- A cross rod in a toy robot's pelvis, on whose ends one link of each leg swings. Two in each robot, 200,000 a year.
- Datum: the robot's middle plane, measured outward along the rod.
- The pelvis frame is ABS, 19 mm to each side, with a 4.48 mm bore right through. Its right face may be recessed round the bore. The rod must not turn or creep sideways.
- The links' eyes have 4.6 mm bores and are centred 38.3 mm out. They are up to 7 mm thick and swing ±20°.
- Each leg arrives closed and is pushed on from outside, so its eye must find the rod unseen.
- Nothing may reach further out than 48 mm.
- Load: up to 250 N across the rod at each link, from a child pushing the robot over with its feet held.
- Indoor air and a little grease.

Where the frame is recessed, the load hangs 20.5 mm outside the bore. On a 4.5 mm rod that gives 250 × 20.5 / 8.95 = 573 MPa, more than twice what mild steel stands. I use bolt steel, hardened and tempered to 35 HRC.

The rod is 92 mm long, so it ends 46 mm out. Both ends taper to 1.6 mm over 2.5 mm, which guides an unseen eye on. The full diameter still reaches 43.5 mm, past the outer face of a 7 mm link at 41.8.

To fix it, I press it in from the right. A collar, 6 mm across, lies from 17.8 to 19 mm and stops it in a recess of the frame's face. A knurl beside the collar, from 5 to 17 mm, bites into the plastic and keeps it from turning. A plain rod would be only 0.02 mm larger than the bore, a grip that ABS loses as it creeps. The knurl's 24 ridges measure 4.7 mm across, so each bites 0.11 mm deep.

Cold heading forms points and collar from wire without chips, which suits 200,000 a year. The knurl is rolled on before hardening. The stud is then tumbled and zinc plated against rust.

CAD program (FreeCAD, mm):

```python
"""Hip stud. A hardened rod through the hip frame, pressed in as far as its collar: it carries one link of each leg on its pointed ends."""

import FreeCAD as App
import Part
from FreeCAD import Vector

STUD_D = 4.5
STUD_LENGTH = 92
STUD_POINT = (1.6, 2.5)
STUD_COLLAR = (6, 17.8, 19)
STUD_KNURL, KNURL_RIDGES = (4.7, 5, 17), 24  # across its ridges, from and to; it bites into the frame's 4.48 bore


def stud_profile():
    (tip, point_length), (collar, near, far), r, end = STUD_POINT, STUD_COLLAR, STUD_D / 2, STUD_LENGTH / 2
    return [(0, -end), (tip / 2, -end), (r, point_length - end), (r, near), (collar / 2, near), (collar / 2, far), (r, far), (r, end - point_length), (tip / 2, end), (0, end)]


points = [Vector(x, 0, z) for x, z in stud_profile()]
stud = Part.Face(Part.makePolygon(points + points[:1])).revolve(Vector(0, 0, 0), Vector(0, 0, 1), 360)

across, near, far = STUD_KNURL
high = (across - STUD_D) / 2
r = STUD_D / 2
points = [Vector(r - high, -2 * high, near), Vector(r + high, 0, near), Vector(r - high, 2 * high, near)]
ridge = Part.Face(Part.makePolygon(points + points[:1])).extrude(Vector(0, 0, far - near))  # a ridge, rooted in the rod
ridges = [ridge.rotated(Vector(0, 0, 0), Vector(0, 0, 1), i * 360 / KNURL_RIDGES) for i in range(KNURL_RIDGES)]

result = stud.fuse(ridges).removeSplitter()
Part.show(result)
```
